Each valve has two of these, 3,000 a year, to connect its ports to ISO 1609, ISO-K 100 pipework over a centring ring with a rubber O-ring. Measured from the sealing face, the standard asks for 130 mm outside, 12 mm thickness and a recess 102 mm wide and 4.5 mm deep; clamping claws bear on the back at 10 mm, inside a 125 mm circle, and a loose collar can hang on a 3 mm round retaining ring, half sunk in the rim at 5 mm. Behind it comes the valve's neck, a tube 104 mm outside and 99 mm inside that ends 7 mm from the face, and the joint may leak 1e-9 mbar l/s at most, with mildly reactive gas from 1e-8 mbar to 2 bar absolute, up to 80 °C, and up to 1 bar pushing the joint apart.

The standard fixes the outside, so the joint to the neck is what I have to design. The ring is turned from 316L, which withstands the gas and welds without filler.

A socket 104.2 mm wide and 3 mm deep centres the neck with 0.1 mm all round. Between the socket's floor and the centring recess stands a shoulder 7 - 4.5 = 2.5 mm thick, bored to 99 mm. It is as thick as the neck's wall, so both sides melt alike when the seam is welded from inside the bore. The narrow gap around the neck then opens to the air and can't feed trapped gas into the vacuum.

Welding pulls the ring out of true, so the sealing face is turned afterwards. A ring made to its finished size would have nothing to spare for that cut, which would leave it thinner than 12 mm and its recess shallower than 4.5 mm. So I have the ring made for welding with 0.5 mm more on this face: 12.5 mm thick, with a recess 5 mm deep. The cut takes the 0.5 mm off, and the face's two edges are then chamfered again. The model shows the ring after that. 

At the back, a lip 2.5 mm wide and 2 mm high keeps the claws from slipping outwards. A half-round groove of 1.5 mm radius takes the retaining ring.

The model, in CadQuery:

```python
"""Port flange. ISO-K 100: sealing face at z = 0, centring recess, claw recess behind, groove for a collar's retaining ring."""

import cadquery as cq

EDGE = 0.5  # chamfer on machined edges
WELD_PLAY = 0.2  # on the diameter of a weld socket
FLANGE_D, FLANGE_T = 130, 12  # finished; made with 0.5 more on the sealing face, which is turned off after welding
CENTRING_D, CENTRING_DEPTH = 102, 4.5
CLAW_D, CLAW_DEPTH = 125, 2
RIM_GROOVE_R, RIM_GROOVE_Z = 1.5, 5
NECK_Z = 7  # from the flange face to the neck's end
WALL = 2.5
NECK_D = 104
BORE = NECK_D - 2 * WALL

back, socket = FLANGE_T - CLAW_DEPTH, NECK_D + WELD_PLAY

flange = (
    cq.Workplane("XZ")
    .polyline([
        (CENTRING_D / 2, EDGE),
        (CENTRING_D / 2 + EDGE, 0),
        (FLANGE_D / 2 - EDGE, 0),
        (FLANGE_D / 2, EDGE),
        (FLANGE_D / 2, FLANGE_T - EDGE),
        (FLANGE_D / 2 - EDGE, FLANGE_T),
        (CLAW_D / 2, FLANGE_T),
        (CLAW_D / 2, back),
        (socket / 2, back),
        (socket / 2, NECK_Z),
        (BORE / 2, NECK_Z),
        (BORE / 2, CENTRING_DEPTH),
        (CENTRING_D / 2, CENTRING_DEPTH),
    ])
    .close()
    .revolve(360, (0, 0, 0), (0, 1, 0))
)

rim_groove = (
    cq.Workplane("XZ")
    .moveTo(FLANGE_D / 2, RIM_GROOVE_Z)
    .circle(RIM_GROOVE_R)
    .revolve(360, (0, 0, 0), (0, 1, 0))
)

result = flange.cut(rim_groove)
```
